A window cleaning robot needs its upper shell, by which a wet hand lifts 1.2 kg off the pane. Measured in mm from the glass at the robot's centre, it sits at z 35 on an oval base of 281 x 136 with a tongue 1 thick and 1.8 high, which is left out within 5.4 of y 0 at the +x end, and six 2.9 x 9.5 thread-forming screws come up from below at (-31, ±59), (55, ±57), (131.5, -14) and (-131.5, 14), through posts that end at z 36, 45, 43 and 43. It lets through a 20 button at (-68.5, 0), a 17 filler neck at (71, 0) that ends at z 68.5, a power socket of 8 with 6.8 flats at (-102, -35), sound from a 28 speaker at (-108, 8) and the fan's exhaust; it leaves room on top of the neck for a plug of 22 with a pull tab 10 wide that reaches to x 99, clears a fan tower 37 across at the centre, whose screw heads reach z 67, and stays below z 80. A 4 mm safety rope ties to its +x end and may pull outward with 500 N. Yearly need: 60,000.

The shell is moulded in ABS with a 2.2 mm wall. Its crown at z 71 passes over the fan tower. Both flanks are scooped out, which leaves a grip about 53 mm wide in the middle. The grip's sides are nearly upright, so three ribs on each give wet fingers a hold; slides in the mould form them. The exhaust leaves through slots in the scoops.

The rope goes round a moulded bar, 4.4 x 10 mm with round edges, across a 7 mm slot. At 500 N a simple beam with the 4 mm rope in its middle sees 250 x (3.5 - 1) = 625 N mm on 26 mm³, or 24 MPa. Two inner ribs tie the slot's walls into the crown. This path still needs a pull test.

The rim has a rebate with a chamfered lead-in for the base's tongue. Recesses round filler and socket keep both below z 71, but the crown slopes down to z 67 at the socket, whose bush ends at z 68.5 and so stands 1.5 mm proud. Six bosses reach down to the screws.

The part in CadQuery (millimetres):

```python
"""Cover."""

import math
import cadquery as cq

SIDES = (-1, 1)
RIB_DRAFT = 0.7
PIN_DRAFT = 0.55
BIG_PILOT = 2.3
BIG_BOSS = 5.8
LUG = 2
CORNER_R = 0.9
STEP_R = 0.4
END_X, END_R, HALF_WIDTH = 76.5, 64, 68
FLANK_R = (END_X**2 + HALF_WIDTH**2 - END_R**2) / (2 * (HALF_WIDTH - END_R))
FLANK_ANGLE = math.degrees(math.asin(END_X / (FLANK_R - END_R)))
SEAM = 35
CREASE = 43.5
TOP = 71
WALL = 2.2
TONGUE, TONGUE_H = 1, 1.8
RIM_LEAN, SHOULDER_R = 0.6, 30
SCOOP_Y, SCOOP_Z, SCOOP_TILT, SCOOP_R, SCOOP_FLARE, SCOOP_BLEND, SCOOP_RIM_R = 80, 43, 13, 55, 15, 8, 3
GRIP_RIBS, GRIP_RIB_R, GRIP_ARC = (5.5, 8.5, 11.5), 1, 44  # above the scoop's floor, for wet fingers
VENT_Y, VENT_PITCH, VENT_COUNT, VENT_SIZE = 48, 5, 9, (2, 13)
WELLS = [(x, s * y, z) for x, y, z in ((-31, 59, 36), (55, 57, 45)) for s in SIDES] + [(s * 131.5, -s * 14, 43) for s in SIDES]
ROPE_X, ROPE_W, ROPE_WALL = 132.3, 7, 1.6  # eye for 4 mm rope, in the end that is up on the pane
ROPE_BAR_AT, ROPE_BAR_SIZE = (137.2, 44.5), (4.4, 10)  # the rope is tied round this bar
ROPE_RIB_Y, ROPE_RIB_KNEE = (3.5, 5.3), (124, 46)  # two ribs tie the eye's side walls into the crown, over a gearbox that ends at z 45.4 below them
TANK_X = 71
TANK_WALL = 1.5
NECK_D = 14
CUP_D = 26
CUP_Z = 67
TAB_SIZE, FINGER_X, FINGER_D, FINGER_Z = (28, 10), 101.5, 20, 63  # the plug's pull tab reaches over a hollow for a fingertip
BOARD_X = -68.5
BUTTON_D = 20
SOCKET_AT, SOCKET_Z = (-102, -35), 61  # for a 5.5 x 2.5 barrel plug, whose collar screws onto the socket's M8 x 0.75 bush
SOCKET_BUSH = (8, 9.5)
SOCKET_FLAT = 3.4
SPEAKER_AT, SPEAKER_Z, SPEAKER_D = (-108, 8), 62.5, 28


def polar(radius, angle, centre=(0, 0)):
    return (
        centre[0] + radius * math.cos(math.radians(angle)),
        centre[1] + radius * math.sin(math.radians(angle)),
    )


def slope(angle):
    return math.tan(math.radians(angle))


def peg(x, y, root, tip, d, draft=RIB_DRAFT):
    """A round boss or cored hole, d across at the tip and wider at the root."""
    wide = d + 2 * abs(tip - root) * slope(draft)
    low, high = (wide, d) if tip > root else (d, wide)
    cone = cq.Solid.makeCone(low / 2, high / 2, abs(tip - root), cq.Vector(x, y, min(root, tip)))
    return cq.Workplane(obj=cone)


def pilot(x, y, mouth, floor, d):
    """A cored hole for a thread-forming screw, d across at the mouth."""
    return peg(x, y, mouth, floor, d - 2 * abs(mouth - floor) * slope(PIN_DRAFT), PIN_DRAFT)


def rib(x, y, root, tip, draft=RIB_DRAFT):
    """A drafted block over the ranges x and y."""
    length, width = abs(x[1] - x[0]), abs(y[1] - y[0])
    narrowing = 2 * abs(tip - root) * slope(draft)
    return (
        cq.Workplane("XY", origin=(sum(x) / 2, sum(y) / 2, root))
        .rect(length, width)
        .workplane(offset=tip - root)
        .rect(length - narrowing, width - narrowing)
        .loft(ruled=True)
    )


def cut_and_round(body, tool, radius):
    """Cuts the tool from the body and rounds the edges where their surfaces cross."""
    skins = [cq.Compound.makeCompound(part.shells().vals()) for part in (body, tool)]

    def crossing(edge):
        middle = cq.Vertex.makeVertex(*edge.positionAt(0.5).toTuple())
        return all(skin.distance(middle) < 0.005 for skin in skins)

    return body.cut(tool).edges().filter(crossing).fillet(radius)


def oval(inset, z):
    x, y = polar(END_R - inset, 90 - FLANK_ANGLE, (END_X, 0))
    end, side = END_X + END_R - inset, HALF_WIDTH - inset
    return (
        cq.Workplane("XY", origin=(0, 0, z))
        .moveTo(x, -y)
        .threePointArc((end, 0), (x, y))
        .threePointArc((0, side), (-x, y))
        .threePointArc((-end, 0), (-x, -y))
        .threePointArc((0, -side), (x, -y))
        .close()
    )


def oval_ring(section):
    """A ring with this section (radius from the end's centre, z) all round the oval."""
    face = (
        cq.Workplane(obj=cq.Face.makeFromWires(section.val()))
        .rotate((0, 0, 0), (0, 0, 1), 90 - FLANK_ANGLE)
        .translate((END_X, 0, 0))
        .val()
    )
    flank_y = HALF_WIDTH - FLANK_R
    end = cq.Solid.revolve(face, 180 - 2 * FLANK_ANGLE, cq.Vector(END_X, 0, 0), cq.Vector(END_X, 0, -1))
    flank = cq.Solid.revolve(face, 2 * FLANK_ANGLE, cq.Vector(0, flank_y, 0), cq.Vector(0, flank_y, 1))
    half = cq.Workplane(obj=end).union(cq.Workplane(obj=flank))
    return half.union(half.rotate((0, 0, 0), (0, 0, 1), 180))


def beside_grip(shape):
    """A shape made about z, in the places of both scoops."""
    placed = (
        shape.rotate((0, 0, 0), (0, 0, 1), 90)
        .rotate((0, 0, 0), (1, 0, 0), -SCOOP_TILT)
        .translate((0, SCOOP_Y, SCOOP_Z))
    )
    return placed.union(placed.rotate((0, 0, 0), (0, 0, 1), 180))


def scoops(wall):
    flare = 40 * slope(SCOOP_FLARE)
    floor_r = SCOOP_R + wall * slope(45 - SCOOP_FLARE / 2)
    blend = (SCOOP_BLEND + wall) * slope(45 - SCOOP_FLARE / 2)
    bowl = (
        cq.Workplane("XZ")
        .moveTo(0, -wall)
        .lineTo(floor_r - blend, -wall)
        .tangentArcPoint(polar(blend, 90 - SCOOP_FLARE, (floor_r, -wall)), relative=False)
        .lineTo(floor_r + flare, 40 - wall)
        .lineTo(0, 40 - wall)
        .close()
        .revolve(360, (0, 0, 0), (0, 1, 0))
    )
    return beside_grip(bowl)


def grip_ribs():
    beads = (
        cq.Workplane("XZ")
        .pushPoints([(SCOOP_R + high * slope(SCOOP_FLARE) + 0.1, high) for high in GRIP_RIBS])
        .circle(GRIP_RIB_R)
        .revolve(GRIP_ARC, (0, 0, 0), (0, 1, 0))
        .rotate((0, 0, 0), (0, 0, 1), 180 - GRIP_ARC / 2)
    )
    return beside_grip(beads)


def rope_eye(z, grow):
    """The outline round the rope's slot at height z, open toward the body's end."""
    half, far = ROPE_W / 2 + grow, ROPE_BAR_AT[0] + 5.5
    return (
        cq.Workplane("XY", origin=(0, 0, z))
        .moveTo(ROPE_X, -half)
        .threePointArc((ROPE_X - half, 0), (ROPE_X, half))
        .lineTo(far, half)
        .lineTo(far, -half)
        .close()
        .val()
    )


def rope_slot(z):
    """The slot's outline at height z, with a flared mouth; it widens away from the bar."""
    grow = abs(z - ROPE_BAR_AT[1]) * slope(RIB_DRAFT)
    half = ROPE_W / 2 + grow
    mouth = ROPE_BAR_AT[0] + 1.5 - grow * slope(22.5)
    blend = (2 - grow) * slope(22.5)
    x, y = polar(blend, 45, (mouth, half))
    return (
        cq.Workplane("XY", origin=(0, 0, z))
        .moveTo(ROPE_X, -half)
        .threePointArc((ROPE_X - half, 0), (ROPE_X, half))
        .lineTo(mouth - blend, half)
        .tangentArcPoint((x, y), relative=False)
        .lineTo(mouth + 4, half + 4)
        .lineTo(mouth + 4, -half - 4)
        .lineTo(x, -y)
        .tangentArcPoint((mouth - blend, -half), relative=False)
        .close()
        .val()
    )


def cover_body(wall=0):
    """The cover's skin, or what lies a wall further in: rim, shoulder and crown, less the two scoops beside the grip."""
    inset, low, top = 45, SEAM - bool(wall), TOP - wall
    rim = (END_R - wall - RIM_LEAN, CREASE - wall / 6)
    shoulder_r = SHOULDER_R - wall
    shoulder = polar(-shoulder_r, 10, rim)
    knee = polar(shoulder_r, 60, shoulder)
    crown_r = (top - knee[1]) / (1 - math.cos(math.radians(30)))
    crown = polar(-crown_r, 60, knee)
    section = (
        cq.Workplane("XZ")
        .moveTo(END_R - wall, low)
        .lineTo(*rim)
        .threePointArc(polar(shoulder_r, 35, shoulder), knee)
        .threePointArc(polar(crown_r, 75, crown), (crown[0], top))
        .lineTo(END_R - inset, top)
        .lineTo(END_R - inset, low)
        .close()
    )
    body = oval(inset, low).extrude(top - low).union(oval_ring(section))
    return cut_and_round(body, scoops(wall), max(SCOOP_RIM_R - wall, WALL / 2))


def recesses(grow, radius):
    """For the power socket, round the filler, and for the plug's tab and the finger under it; radius rounds their floors."""
    half = TAB_SIZE[1] / 2 + 1 + grow
    recess = (
        peg(TANK_X, 0, TOP + 1, CUP_Z - grow, CUP_D + 2 * grow, draft=3)
        .union(rib((TANK_X, FINGER_X), (-half, half), TOP + 1, CUP_Z - grow, draft=3))
        .faces("<Z")
        .edges()
        .fillet(radius)
    )
    for at, floor, d in ((SOCKET_AT, SOCKET_Z, 17), ((FINGER_X, 0), FINGER_Z, FINGER_D)):
        hollow = peg(*at, TOP + 1, floor - grow, d + 2 * grow, draft=3)
        recess = recess.union(hollow.faces("<Z").edges().fillet(radius))
    return recess


def cover_rebate():
    """Takes the base's tongue, with a lead-in."""
    outer, inner, top = END_R - (WALL - TONGUE - 0.1), END_R - WALL - 0.6, SEAM + TONGUE_H + 0.2
    section = (
        cq.Workplane("XZ")
        .moveTo(inner, SEAM)
        .lineTo(outer + 0.3, SEAM)
        .lineTo(outer, SEAM + 0.3)
        .lineTo(outer, top - STEP_R)
        .tangentArcPoint((outer - STEP_R, top), relative=False)
        .lineTo(inner, top)
        .close()
    )
    eye = cq.Solid.makeLoft([rope_eye(z, ROPE_WALL + 0.1) for z in (SEAM, top)], True)
    return oval_ring(section).cut(cq.Workplane(obj=eye))


def rope_ribs():
    """They rise from the rope eye to the floor of the finger's hollow."""
    low = ROPE_RIB_KNEE[1]
    left, right = [rib((FINGER_X, ROPE_X), [s * y for y in ROPE_RIB_Y], TOP, low, draft=PIN_DRAFT) for s in SIDES]
    side = (
        cq.Workplane("XZ")
        .polyline([(FINGER_X, TOP), (FINGER_X, FINGER_Z - LUG / 2), ROPE_RIB_KNEE, (ROPE_X, low), (ROPE_X, TOP)])
        .close()
        .extrude(ROPE_W, both=True)
    )
    return left.union(right).intersect(side)


# the room inside
room = cut_and_round(cover_body(WALL), recesses(LUG, CORNER_R + LUG / 4), CORNER_R)
r = SPEAKER_D / 2
seat = (
    cq.Workplane("XZ")
    .polyline([
        (r - 1.3, TOP),
        (r + 1.4, TOP),
        (r + 1.2, SPEAKER_Z - 1.5),
        (r + 0.1, SPEAKER_Z - 1.5),
        (r + 0.1, SPEAKER_Z),
        (r - 1.1, SPEAKER_Z),
    ])
    .close()
    .revolve(360, (0, 0, 0), (0, 1, 0))
    .translate((*SPEAKER_AT, 0))
)
room = cut_and_round(room, seat, STEP_R)
for x, y, foot in WELLS:
    room = room.cut(peg(x, y, TOP, foot, BIG_BOSS))
eye_grow = ROPE_WALL + 0.45
eye = cq.Solid.makeLoft(
    [rope_eye(SEAM - 1, eye_grow - (TOP - SEAM + 1) * slope(RIB_DRAFT)), rope_eye(TOP, eye_grow)], True
)
room = room.cut(cq.Workplane(obj=eye)).cut(rope_ribs())

# the cover
cover = cover_body().union(grip_ribs())
cover = cover.cut(room).cut(recesses(0, CORNER_R)).cut(cover_rebate())
for x, y, foot in WELLS:
    cover = cover.cut(pilot(x, y, foot, foot + (9 if abs(x) < SCOOP_R else 11), BIG_PILOT))  # cored up to the wall
for end in (SEAM, TOP):
    slot = cq.Solid.makeLoft([rope_slot(ROPE_BAR_AT[1]), rope_slot(end)], True)
    cover = cover.cut(cq.Workplane(obj=slot))
bar = (
    cq.Workplane("XZ")
    .center(*ROPE_BAR_AT)
    .slot2D(ROPE_BAR_SIZE[1], ROPE_BAR_SIZE[0], 90)
    .extrude(ROPE_W / 2 + 1, both=True)
)
cover = cover.union(bar)

openings = (
    cq.Workplane("XY", origin=(0, 0, CREASE))
    .rarray(VENT_PITCH, 2 * VENT_Y, VENT_COUNT, 2)
    .slot2D(VENT_SIZE[1], VENT_SIZE[0], 90)
    .pushPoints([(BOARD_X, 0)])
    .circle(BUTTON_D / 2 + 0.4)
    .pushPoints([(TANK_X, 0)])
    .circle(NECK_D / 2 + TANK_WALL + 0.6)
    .pushPoints([SPEAKER_AT] + [polar(radius, 360 * k / count, SPEAKER_AT) for radius, count in ((4.5, 6), (9, 12)) for k in range(count)])
    .circle(1.1)
    .extrude(TOP + 1 - CREASE)
)
cover = cover.cut(openings)

socket_plane = cq.Workplane("XY", origin=(*SOCKET_AT, SOCKET_Z - LUG))
socket_flats = socket_plane.rect(SOCKET_BUSH[0] + 1, 2 * SOCKET_FLAT + 0.2).extrude(LUG)
socket_hole = (
    cq.Workplane("XY", origin=(*SOCKET_AT, SOCKET_Z - LUG))
    .circle(SOCKET_BUSH[0] / 2 + 0.1)
    .extrude(LUG)
    .intersect(socket_flats)
)
cover = cover.cut(socket_hole)

result = cover
```
